To lock a dovetail slide on a small milling machine, a user turns a handle and a screw presses the slide's gib against its flank. With the gib's seat as datum, an M6 thread in the iron runs from 3 to 17 mm out and the casting ends at up to 17.6 mm; whatever carries the handle must stay at least 10 mm clear of the casting, so that fingers pass the adjusting screws beside it. The handle has a socket for a 10 mm hexagon, 5.5 mm deep and 12 mm across its corners, must rest on a shoulder, and is held by an M4 screw on the axis; normal locking takes 3 N·m, but a hard pull may put 150 N on its 45 mm lever, 26 mm above that shoulder, and 6,000 pieces are needed a year.

This is a special screw, so I make it as screws are made: headed from 23MnB4 wire, with a rolled M6 thread, hardened to 33 HRC and blackened.

The shank is 30 mm long. That leaves the collar 12.4 mm off the casting at the deeper seat. The collar is 13 mm across, just wider than the socket's corners, so the handle rests on it. Above it stands the 10 mm hexagon, 5 mm high, tapped M4 for the retaining screw.

At 3 N·m the thread pushes with 3/(0.2 × 0.006) = 2.5 kN, and compression and twist together make about 240 MPa. The hard pull is 150 N × 45 mm = 6.75 N·m, which raises that to about 540 MPa. It also bends the stud: the hand pulls 26 + 3 + 12.4 = 41 mm off the casting, which makes 6.2 N·m, and where the stud enters the iron bending and twist together reach about 670 MPa. Soft headed wire would yield there; the hardened stud, good for about 900 MPa, does not.

The part in OpenSCAD (millimetres):

```openscad
// Long lock stud. z = 0 is the collar's underside, and z points out toward the handle;
// the tip, at z = -30, stands on the gib's seat.

$fn = 96;

eps = 0.01;

LOCK_THREAD = 4;
PITCH = 0.7;
TAP_DRILL = 3.3;
GIB_SCREW = 6;
LONG_STUD = 30;
LOCK_COLLAR_D = 13;
LOCK_COLLAR_T = 3;
LOCK_HEX = 10;
LOCK_HEX_TOP = 8;
LOCK_TAP_L = 6;

module hexagon(across_flats) {
    circle(r = across_flats / sqrt(3), $fn = 6);
}

// Blind tapped hole, drilled two pitches deeper than the thread.
// It ends in the drill's point.
module tap(size, depth) {
    drill_depth = depth + 2 * PITCH;
    rotate_extrude()
        polygon([
            [0, eps],
            [size / 2, eps],
            [size / 2, -depth],
            [TAP_DRILL / 2, -depth],
            [TAP_DRILL / 2, -drill_depth],
            [0, -drill_depth - 0.3 * TAP_DRILL]
        ]);
}

function shank(d, length) =
    [[d / 2, 0.1 * d - length], [0.4 * d, -length], [0, -length]];

module lock_stud(length) {
    collar = LOCK_COLLAR_D / 2;
    difference() {
        union() {
            rotate_extrude()
                polygon(concat(
                    [
                        [0, LOCK_COLLAR_T],
                        [collar, LOCK_COLLAR_T],
                        [collar, 0.6],
                        [collar - 0.6, 0],
                        [GIB_SCREW / 2, 0]
                    ],
                    shank(GIB_SCREW, length)
                ));
            translate([0, 0, LOCK_COLLAR_T - eps])
                linear_extrude(LOCK_HEX_TOP - LOCK_COLLAR_T + eps)
                    hexagon(LOCK_HEX);
        }
        translate([0, 0, LOCK_HEX_TOP])
            tap(LOCK_THREAD, LOCK_TAP_L);
    }
}

lock_stud(LONG_STUD);
```
